A flat arm, swinging level, must move a short sloping link in and out to work a gripper's finger, and this block joins the two. The datum is the upright pivot in the arm's end: a shoulder screw whose M2 thread reaches 4.7 mm down from the block's top face. The link, 3.4 mm thick and 6 mm wide with a round end, turns on a level 2 mm pin, 10 mm long, which lies 5.6 mm outward and 3.1 mm below that face. The pin must keep the block square to the finger. With the finger shut, the link pushes inward with about 2.6 N and upward with 2.7 N. A heel on the link must find a flat stop 3.5 mm behind the pin. Fifteen a year, for dry indoor use.

Two axes at right angles, 5.6 mm apart, ask for a small block with a fork. The fork's gap is 4 mm, which gives the link 0.3 mm a side. The cheeks are 3.7 mm thick, so the block is 11.4 mm wide and holds 3 mm of the pin on each side of the gap. These two holds keep the block square.

The fork is 3.5 mm deep behind the pin. Its flat bottom clears the link's 3 mm round end by 0.5 mm and is the stop for the heel.

The block is 6.2 mm high, which puts the pin at mid-height and covers the whole screw thread. The 1.7 mm pilot runs right through, with 1.25 mm of wall to the fork.

It is PETG, printed solid with the fork upward, so the gap needs no support. Both cheeks are reamed in line to 2.05 mm, and the pin is glued there while the link turns on it.

CAD program (FreeCAD, mm):

```python
"""Arm link."""

import FreeCAD as App
import Part
from FreeCAD import Vector

LEAD_IN = 0.3
PIN_SEAT = 2.05
PIVOT_PILOT = 1.7
FINGER_W = 11.4
EYE_R = 3.1
FORK_GAP = 4
FORK_DEPTH = 3.5
BLOCK_REACH, BLOCK_TAIL = 5.6, 2.5


def bore(at, way, d, depth, lead=0.0, through=False):
    """A hole that enters at `at` along `way`, with a 45 degree lead-in at its mouth, or at both ends."""
    r = d / 2
    hole = Part.makeCylinder(r, depth, at, way)
    if lead:
        hole = hole.fuse(Part.makeCone(r + lead, r, lead, at, way))
        if through:
            hole = hole.fuse(Part.makeCone(r, r + lead, lead, at + way * (depth - lead), way))
    return hole


def cross_hole(x, z, d, width):
    return bore(Vector(x, -width / 2, z), Vector(0, 1, 0), d, width, LEAD_IN, through=True)


y = -FINGER_W / 2
top_tail = Vector(-BLOCK_TAIL, y, EYE_R)
top_eye = Vector(BLOCK_REACH, y, EYE_R)
tip = Vector(BLOCK_REACH + EYE_R, y, 0)
bottom_eye = Vector(BLOCK_REACH, y, -EYE_R)
bottom_tail = Vector(-BLOCK_TAIL, y, -EYE_R)
profile = Part.Wire([
    Part.LineSegment(top_tail, top_eye).toShape(),
    Part.Arc(top_eye, tip, bottom_eye).toShape(),
    Part.LineSegment(bottom_eye, bottom_tail).toShape(),
    Part.LineSegment(bottom_tail, top_tail).toShape(),
])
block = Part.Face(profile).extrude(Vector(0, FINGER_W, 0))

fork = Part.makeBox(2 * FORK_DEPTH, FORK_GAP, 3 * EYE_R,
                    Vector(BLOCK_REACH - FORK_DEPTH, -FORK_GAP / 2, -1.5 * EYE_R))
block = block.cut(fork)
block = block.cut(cross_hole(BLOCK_REACH, 0, PIN_SEAT, FINGER_W))
block = block.cut(bore(Vector(0, 0, EYE_R), Vector(0, 0, -1), PIVOT_PILOT, 2 * EYE_R, LEAD_IN))

result = block.removeSplitter()
Part.show(result)
```
